The clear door in front of a moving syringe hangs between two of these arms, one at its lower and one at its upper end, so 6,000 are needed a year. Each reaches from the injector's steel spine, 2 mm thick, to a door pin 3 mm across whose axis is 66.5 mm in front of the spine's face. The door swings by 158°. Its edge leaves 4.85 mm of height for the arm, and the door rests on the lower one. Someone may hang 30 N on the open door; the door's pins, 4.6 mm long, must not come out of the arms.

The whole vertical load falls on the lower arm's tip, 62.5 mm from its foot, so thickness matters most. The door's edge leaves room for 4 mm.

The arm is cut from 4 mm stainless 304 plate, 7 mm wide, and bent once into an L with a foot 30 mm high. Turned over, the same part serves the upper end. Under 30 N the bar sees 30 x 62.5 / 18.7 = 100 MPa and its tip sinks about 0.4 mm, a tenth of the pin's depth in its eye.

The eye is drilled to 3.2 mm, and the foot has two M3 threads, 11 mm apart, for screws from behind the spine. The weakest section is across the first thread: 1,935 N mm on a net width of 4 mm gives about 180 MPa. That is below the yield of 304, but with little in hand, so it needs a load test.

The part in FreeCAD (millimetres):

```python
"""Hinge arm, drawn as the lower one, with its foot down: its top is at z = 0, the spine's face at y = 35 and the door pin's axis at x = 0, y = -31.5.
30 N on the open door lowers it 0.4 mm, a tenth of what the upper pin stands in its eye."""

import math
import FreeCAD as App
import Part
from FreeCAD import Vector

PANE_AXIS = (18.4, -31.5)
FRAME_Y = 35
SPINE_T = 2


def curved(*steps):
    """An outline of points; a step [through, to] is an arc."""
    edges, here = [], steps[0]
    for step in (*steps[1:], steps[0]):
        if isinstance(step, list):
            through, to = step
            edges.append(Part.Arc(here, through, to).toShape())
        else:
            to = step
            edges.append(Part.LineSegment(here, to).toShape())
        here = to
    return Part.Face(Part.Wire(edges))


HINGE_ARM_T = 4
# Places of screws: the face under the head
HINGE_FOOT_SCREWS = [Vector(0, FRAME_Y + SPINE_T, z) for z in (-13, -24)]
HINGE_EYE = Vector(0, PANE_AXIS[1], 0)
PANE_PIN_D = 3
machined = True


def point(down, back):
    return Vector(-3.5, FRAME_Y - back, -down)


t = HINGE_ARM_T
mid = 1 - math.sqrt(0.5)
eye_back = FRAME_Y - PANE_AXIS[1]

# The arm and its foot, a right-angled flange with inner radius t
profile = curved(
    point(0, eye_back),
    point(0, 2 * t),
    [point(2 * t * mid, 2 * t * mid), point(2 * t, 0)],
    point(30, 0),
    point(30, t),
    point(2 * t, t),
    [point(t + t * mid, t + t * mid), point(t, 2 * t)],
    point(t, eye_back),
)
arm = profile.extrude(Vector(7, 0, 0))
eye = Part.makeCylinder(7 / 2, t, Vector(0, PANE_AXIS[1], -t))
arm = arm.fuse(eye).removeSplitter()

if machined:
    holes = [Part.makeCylinder((PANE_PIN_D + 0.2) / 2, 7, HINGE_EYE + Vector(0, 0, 1), Vector(0, 0, -1))]
    holes += [Part.makeCylinder(3 / 2, SPINE_T + HINGE_ARM_T, p, Vector(0, -1, 0)) for p in HINGE_FOOT_SCREWS]
    for hole in holes:
        arm = arm.cut(hole)

result = arm
Part.show(result)
```
